Twelve of these go into each freezer rack, 12,000 a year. Each carries one box, 133.4 mm square and 95.3 mm high, weighing up to 9.4 N, and guides it as it slides in from the front. Shelves repeat every 99 mm in height.

The shelf sits between two 0.8 mm walls whose faces are 136.5 mm apart. Take the walls' front edges and the shelf's underside as datum. Each wall has two 3.2 mm through holes, 7.5 mm up, 28.85 and 108.85 mm back. The shelf in the next column uses the same holes from the other side. A box stop stands 137.1 mm back, and its fold begins at 136.3 mm.

The shop's fixture clamps but does not position, so the shelf must find its own place and must not go in backwards. Boxes may carry frost. Expect -86 °C, washing and steam at 121 °C.

Twelve thousand identical pieces a year justify a progressive die, fed with 0.6 mm 304 strip. The shelf is a tray with two upturned flanges 13 mm high, spot welded to the walls.

The flanges stand 135.3 mm apart inside, which leaves a frosty box 1.9 mm of side play. Their front ends are ramped 0.3 mm over 2 mm to lead it in. The tray is 136.3 mm deep: it starts flush with the walls' front edges and ends where the stop's fold begins.

Under 9.4 N the floor sags at most 0.64 mm, taken as a simple strip between its sides. That is small beside the 3.1 mm free above the box below.

Two half-sheared pegs in each flange, 3 mm across and 0.35 mm high, set the shelf in the wall holes. Two pegs meeting in one 0.8 mm wall still leave 0.1 mm between them. The pegs are off centre, so a reversed shelf would sit 1.4 mm further back and run into the box stop.

The edges must be fit for hands reaching in. A ramp of 0.5 mm would thin the flanges' front ends to 0.1 mm, a feather edge that is also hard to coin; 0.3 mm leaves 0.3 mm of sheet. Left as cut, the edges of floor and flanges would be sharp, so the floor's front and rear edges are broken by 0.2 mm, above and below. The flanges' front and rear edges get the same break on the inside only, since the wall covers the outside. At the ramped ends it leaves a flat 0.1 mm wide, backed by the wall, whose front edge is flush with it. The breaks are too small to draw, so the program gives them as a note.

The model, in build123d:

```python
"""Shelf. Tray for one box. The origin is the middle of its underside; the walls' front edges lie at y = -68.15."""

from build123d import *

DEPTH = 139.7
CELL_WIDTH = 135.3  # between shelf flanges: cryobox bay (135 to 140), for the 5.25 inch square box
SHEET = 0.8  # thickness and inside bend radius of the walls and of the rack's top and bottom plates
CORNER = 2  # free corners of all blanks
SETBACK = 1  # of walls and shelves behind the front edges of the rack's top and bottom plates
EDGE_BREAK = 0.2  # on the front and rear edges: of the floor above and below, of the flanges inside only; too small to draw
LEAD_IN, LEAD_IN_LENGTH = 0.3, 2  # ramp on the front ends of the flanges; it leaves half the sheet at the mouth
SHELF_SHEET = 0.6  # thickness and inside bend radius
SHELF_FLANGE = 13  # with room for a 13 mm electrode above the floor
PEG, PEG_HEIGHT = 3, 0.35  # two half-shears in each flange; they enter a pilot hole from both sides
PEG_Y, PEG_Z = (-40, 40), 7.5  # back from the middle of the rack's depth, and up from the shelf's underside; a shelf put in backward runs against the box stop
SHELF_WIDTH = CELL_WIDTH + 2 * SHELF_SHEET
FRONT_Y = SETBACK - DEPTH / 2
STOP_Y = DEPTH / 2 - SHEET  # back face of the box stops, which lie inside the plates' folded rear edges
TRAY_DEPTH = STOP_Y - 2 * SHEET - FRONT_Y  # from the walls' front edges to the start of the stop's fold
TRAY_Y = FRONT_Y + TRAY_DEPTH / 2


def folded(thickness, *outside):
    """Section of sheet folded to a radius of one thickness, from its outside corners, anticlockwise."""
    with BuildSketch() as section:
        with BuildLine():
            FilletPolyline(*outside, radius=2 * thickness)
            offset(amount=thickness, side=Side.LEFT)
        make_face()
    return section.sketch


def tray(width, flange, thickness):
    """Sheet with two upturned flanges, ramped at the front. The origin is the middle of its underside."""
    side, front = width / 2, -TRAY_DEPTH / 2
    mouth, throat, inner = side - thickness + LEAD_IN, side - thickness - LEAD_IN, front + 2 * LEAD_IN_LENGTH
    with BuildPart() as funnel:
        with BuildSketch(Plane.XY.offset(thickness)):
            Polygon((-mouth, front), (mouth, front), (throat, inner), (-throat, inner), align=None)
        extrude(amount=flange)
        fillet(funnel.edges().group_by(Axis.Z)[0].filter_by(Axis.X, reverse=True), thickness)
    with BuildPart() as part:
        with BuildSketch(Plane.XZ):
            add(folded(thickness, (-side, flange), (-side, 0), (side, 0), (side, flange)))
        extrude(amount=TRAY_DEPTH / 2, both=True)
        fillet(part.edges().filter_by(Axis.X).group_by(Axis.Z)[-1], CORNER)
        add(funnel.part, mode=Mode.SUBTRACT)
    return part.part


with BuildPart() as shelf:
    add(tray(SHELF_WIDTH, SHELF_FLANGE, SHELF_SHEET))
    # Half-shears: a peg outside, a pit inside
    for face, mode in ((SHELF_WIDTH / 2, Mode.ADD), (CELL_WIDTH / 2, Mode.SUBTRACT)):
        with BuildSketch(Plane.YZ.offset(face)), Locations(*[(y - TRAY_Y, PEG_Z) for y in PEG_Y]):
            Circle(PEG / 2)
        extrude(amount=PEG_HEIGHT, mode=mode)
    split(bisect_by=Plane.YZ)
    mirror(about=Plane.YZ)

result = shelf.part
```
